- Carries a hand-tilted camera under a toy quadcopter's belly, from level to straight down, with a stop at each end.
- Datum: the tilt axis at the camera's middle; x outboard, y aft, z up.
- Camera: 15.2 wide; top and bottom flats 5.3 from the axis, rounded behind. Its lead leaves at the back.
- On each side, an O-ring of 1.5 mm section wants a 1.2 mm gap. Pivots are 4 mm across and 1.4 long, starting at x ±8.7.
- Belly: flat at z 19.3 out to x 2.3, then rising at 45°. Holes for 1.7 x 5 screws from inside at x −4, y 1 and 19; a lead hole at x −2.5, y 9.
- A dummy lens with a 3.5 mm spigot faces forward at z 10.1.
- A rotor of 64 mm radius turns about x 74.5, y −32, level with the body. Keep 3 mm clear.
- 60,000 a year.

The camera needs two cheeks, and the belly is well above them, so the mount is a hollow ABS box with cheeks below. Its walls are 0.9 mm and its open top is trimmed to the belly's flat and slope. The box is about 20 mm wide, and its front outer corner stays about 5.5 mm outside the rotor's circle.

The cheeks are 1.2 mm thick and stand 1.2 mm from the camera, which squeezes each O-ring by a fifth. Their 4.25 mm holes let the pivots turn. The box's floor is 0.15 mm above the level camera and stops it there. A rib on each cheek, 5.4 mm behind the axis, meets the camera's flat when it looks straight down. A slot 2.4 mm wide in the floor lets the lead swing.

Two bosses inside take the belly's screws. Most of it releases vertically from the mould; both pivot holes and the dummy lens's seat lie across the pull and need a slide each.

CAD program (build123d, mm):

```python
"""Camera mount, drawn in the craft's coordinates: the brief's datum, the tilt axis at the camera's middle, is at x 15.5, y -11, z 24.7."""

import math
from functools import cache
from itertools import pairwise
from build123d import *

SKIN = 0.9
DRAFT = 1.5
RIB_DRAFT = 0.6
CORNER_R, ROOT_R = SKIN / 2, 0.25  # hollow corners between walls, and the roots of ribs and bosses
PLAY = 0.15
PILOT_D = 1.35
BOSS_D = 3.4
BELLY_Z, BELLY_W, BELLY_R = 44, 17.8, 3  # the flat of the belly, its half width and its bends
BELLY_RISE, BELLY_TAPER = [(-70, 50), (-38, BELLY_Z)], [(-43, 11.5), (-24, BELLY_W)]  # y, z; y, half width
CAMERA_X, TILT_Y, TILT_Z = 15.5, -11, 24.7
HEAD_W = 15.2
HEAD_H = 10.6
CHEEK_T = 1.2
CHEEK_GAP = 1.2
TRUNNION_D = 4
MOUNT_Y, MOUNT_SCREWS, MOUNT_CABLE = (-16, 14), [(11.5, -10), (11.5, 8)], (13, -2)  # screws and lead
EYE_Z = 34.8
EYE_SPIGOT_D = 3.6
MOUNT_Z = TILT_Z + HEAD_H / 2 + PLAY
MOUNT_HALF = HEAD_W / 2 + CHEEK_GAP + CHEEK_T
FORWARD = Vector(0, -1, 0)


def tan(degrees):
    return math.tan(math.radians(degrees))


def inset(points, by):
    """A polygon that runs anticlockwise, moved inward."""
    moved = []
    for a, b, c in zip(points[-1:] + points[:-1], points, points[1:] + points[:1]):
        u, v = (Vector(*b) - Vector(*a)).normalized(), (Vector(*c) - Vector(*b)).normalized()
        mitre = Vector(-u.Y - v.Y, u.X + v.X) * (by / max(1 + u.dot(v), 0.01))
        moved.append((b[0] + mitre.X, b[1] + mitre.Y))
    return moved


def prism(points, low, high, by=0.0, draft=DRAFT, true_at=None):
    """An upright block on a polygon that narrows upward (downward, with a negative draft).
    low, high and true_at, where it has the polygon's size less by, are heights or sloping planes."""
    z = lambda level, x: level[1] + level[2] * (x - level[0]) if isinstance(level, tuple) else level
    true_at = (low if draft > 0 else high) if true_at is None else true_at
    base, step = inset(points, by), inset(points, by + tan(draft))
    rings = []
    for level in (low, high):
        ring = []
        for (x, y), (u, v) in zip(base, step):
            start, way = Vector(x, y, z(true_at, x)), Vector(u - x, v - y, z(true_at, u) + 1 - z(true_at, x))
            ring.append(start + way * ((z(level, x) - start.Z) / (way.Z - z(level, u) + z(level, x))))
        rings.append(ring)
    faces = [*rings, *([a, b, d, c] for (a, c), (b, d) in pairwise([*zip(*rings), (rings[0][0], rings[1][0])]))]
    return Solid(Shell([Face(Wire.make_polygon(f)) for f in faces])).fix()


def box(x0, x1, y0, y1):
    return [(x0, y0), (x1, y0), (x1, y1), (x0, y1)]


def across(profile, x0, x1):
    """A polygon of (y, z), drawn from x0 to x1."""
    return Solid.extrude(Face(Wire.make_polygon([(x0, y, z) for y, z in profile])), (x1 - x0, 0, 0))


def one(shape):
    """The single solid that a boolean has left."""
    (solid,) = Compound(shape).solids() if isinstance(shape, list) else shape.solids()
    return solid


def sharp_edges(solid, way=1):
    """The edges at which two faces meet by 30 degrees or more: those that stand out (1), or the hollow ones (-1)."""
    normals, found = {}, []
    for face in solid.faces():
        for edge in (e for e in face.edges() if e.length > 0.01):
            normal = face.normal_at(edge @ 0.5)
            other = normals.setdefault(edge, normal)
            if normal.get_angle(other) > 30 and way * normal.cross(other).dot(edge % 0.5) > 0:
                found.append(edge)
    return found


def eased(room, mouth, radius=CORNER_R):
    """A room that is open at the top (1) or the bottom (-1), with the corners between its walls rounded."""
    rim = [e for f in room.faces() if f.geom_type != GeomType.REVOLUTION and f.normal_at().Z * mouth > 0.9 for e in f.edges()]
    return one(room.fillet(radius, [e for e in sharp_edges(room) if e not in rim]))


def rooted(room, features, where=lambda edge: True):
    """A room less the ribs and bosses that stand in it, with their roots and the corners between them rounded. The ledges and cups at their tips stay square."""
    tips = {round(f.center().Z, 3) for feature in features for f in feature.faces().filter_by(Axis.Z)}
    before, room = set(room.edges()), one(room.cut(*features))
    at_tip = lambda e: any(all(abs((e @ t).Z - z) < 0.002 for t in (0, 0.4, 1)) for z in tips)
    return one(room.fillet(ROOT_R, [e for e in sharp_edges(room) if e not in before and where(e) and not at_tip(e)]))


def peg(x, y, foot, tip, d, draft=RIB_DRAFT):
    """A round boss or core pin that is d across at its tip and thickens toward its foot."""
    length, way = abs(foot - tip), math.copysign(1, foot - tip)
    plane = Plane((x, y, tip), z_dir=(0, 0, way))
    return Solid.make_cone(d / 2, d / 2 + length * tan(draft), length, plane) if draft else Solid.make_cylinder(d / 2, length, plane)


def rod(start, way, d, length):
    return Solid.make_cylinder(d / 2, length, Plane(start, z_dir=way))


def rib(x0, x1, y0, y1, foot, tip):
    """A rib that has these sizes at its tip and thickens toward its foot."""
    return prism(box(x0, x1, y0, y1), min(foot, tip), max(foot, tip), draft=math.copysign(RIB_DRAFT, tip - foot), true_at=tip)


@cache
def over_belly(wall=0.0):
    """All that lies over the belly: a flat with sides at 45 degrees, which rises toward the nose."""
    z, sections = BELLY_Z + wall, []
    for y, half in [(-80, BELLY_TAPER[0][1]), *BELLY_TAPER, (120, BELLY_W)]:
        foot = half - wall * tan(22.5)
        section = Face(Wire.make_polygon([(x, y, h) for x, h in [(-foot - 25, z + 25), (-foot, z), (foot, z), (foot + 25, z + 25), (foot + 25, 90), (-foot - 25, 90)]]))
        sections.append(section.fillet_2d(BELLY_R, section.vertices().group_by(Axis.Z)[0]).outer_wire())
    (y0, z0), (y1, z1) = BELLY_RISE
    rise = across([(y0, z0 + 1.02 * wall), (2 * y1 - y0, 2 * z1 - z0 + 1.02 * wall), (130, 35), (130, 95), (y0, 95)], -50, 50)
    return one(Solid.make_loft(sections, ruled=True) & rise)


def mount_body(wall=0.0):
    return prism(box(CAMERA_X - MOUNT_HALF, CAMERA_X + MOUNT_HALF, *MOUNT_Y), MOUNT_Z + wall, 60 + wall, wall - 0.1, -1, true_at=MOUNT_Z)


def mount_bores(length=3):
    """The holes across the pull: the pivot's in each cheek, and the seat of the dummy lens."""
    cheeks = [rod((CAMERA_X + s * (MOUNT_HALF - CHEEK_T - 0.2), TILT_Y, TILT_Z), (s, 0, 0), TRUNNION_D + 0.25, length) for s in (1, -1)]
    return [*cheeks, rod((CAMERA_X, MOUNT_Y[0] + 1.3, EYE_Z), FORWARD, EYE_SPIGOT_D, length)]


def mount_cores():
    """The screw bosses are cored from below."""
    return [peg(*p, MOUNT_Z - 0.1, BELLY_Z - 6, 1.4) for p in MOUNT_SCREWS]


def mount_slot():
    """The camera's lead swings in it, and so do the scars of the head's gates."""
    return rib(CAMERA_X - 1.2, CAMERA_X + 1.2, TILT_Y - 3, MOUNT_CABLE[1], MOUNT_Z + SKIN + 0.1, MOUNT_Z)


stop_y, low = TILT_Y + HEAD_H / 2 + 0.05, TILT_Z - HEAD_H / 2 + 0.5
with BuildPart() as mount:
    add(mount_body())
    for x in (CAMERA_X - MOUNT_HALF, CAMERA_X + MOUNT_HALF - CHEEK_T):
        cheek = prism(box(x, x + CHEEK_T, TILT_Y - 4, stop_y + 1.8), low, MOUNT_Z + 0.5, draft=-RIB_DRAFT, true_at=TILT_Z + 1.6)
        add(cheek.fillet(3, [cheek.edges().group_by(Axis.Z)[0].sort_by(Axis.Y)[0]]))
        # The head's flat meets these ribs when it looks straight down
        inner = x + CHEEK_T if x < CAMERA_X else x
        add(rib(inner - 0.5 - 2.5 * (x > CAMERA_X), inner + 0.5 + 2.5 * (x < CAMERA_X), stop_y + 0.05, stop_y + 1.05, MOUNT_Z + 0.5, low))
    fillet([e for e in sharp_edges(mount.solid(), -1) if abs(e.center().X - CAMERA_X) < MOUNT_HALF - CHEEK_T + 0.2], CORNER_R)
    add(rooted(eased(mount_body(SKIN), 1), [peg(*p, MOUNT_Z + 0.5, BELLY_Z + 1, BOSS_D + 0.2) for p in MOUNT_SCREWS]), mode=Mode.SUBTRACT)
    add([*(peg(*p, BELLY_Z + 1, BELLY_Z - 5, PILOT_D, 0) for p in MOUNT_SCREWS), *mount_cores()], mode=Mode.SUBTRACT)
    add([over_belly(), *mount_bores(), mount_slot()], mode=Mode.SUBTRACT)

result = mount.part
```
